- Seals a blower's cowl to the lid below it, so that outside air goes only through the blower and no damp air leaks into the space around.
- Cowl: rim 80 × 72 mm outside, 4 mm wide, outer corners of 6 mm radius.
- Lid: flat plastic plate.
- Gap: two ears on the cowl rest on the lid and fix it at 2 mm. One M4 screw holds each ear, 46 mm from the middle.
- Pressure: that of a small axial fan.
- Air may carry traces of hypochlorous acid or chlorine dioxide.
- The cowl comes off for service and goes back on with the same part.
- 300 a year.

The rim fixes the outline, so what is left to choose is the foam and its thickness. Closed-cell EPDM withstands the disinfectant and does not soak up damp air.

At 3 mm thick it is squeezed to the 2 mm gap, by a third. That takes up unevenness in rim and lid, and the foam still springs back when the cowl is refitted. At about 0.05 MPa, usual for soft foam, its 1,120 mm² push with some 56 N, which two M4 screws hold easily without bending the cowl.

The frame is 4 mm wide, exactly the rim, so nothing hangs into the air stream. It is cut in one piece, with no joints at the corners to leak, and cemented to the cowl so that it stays there in service.

The part in build123d (millimetres):

```python
"""Cowl gasket."""

from build123d import *

COWL = (80, 72, 39)
COWL_CORNER = 6
COWL_RIM = 4
COWL_GASKET_T = 3


def duct_section(size, less=0):
    with BuildSketch(mode=Mode.PRIVATE) as outline:
        RectangleRounded(size[0] - 2 * less, size[1] - 2 * less, COWL_CORNER - less)
    return outline.sketch


size = COWL
wide = COWL_RIM
t = COWL_GASKET_T

with BuildPart(mode=Mode.PRIVATE) as gasket:
    with BuildSketch():
        add(duct_section(size))
        add(duct_section(size, wide), mode=Mode.SUBTRACT)
    extrude(amount=t)

result = gasket.part
```
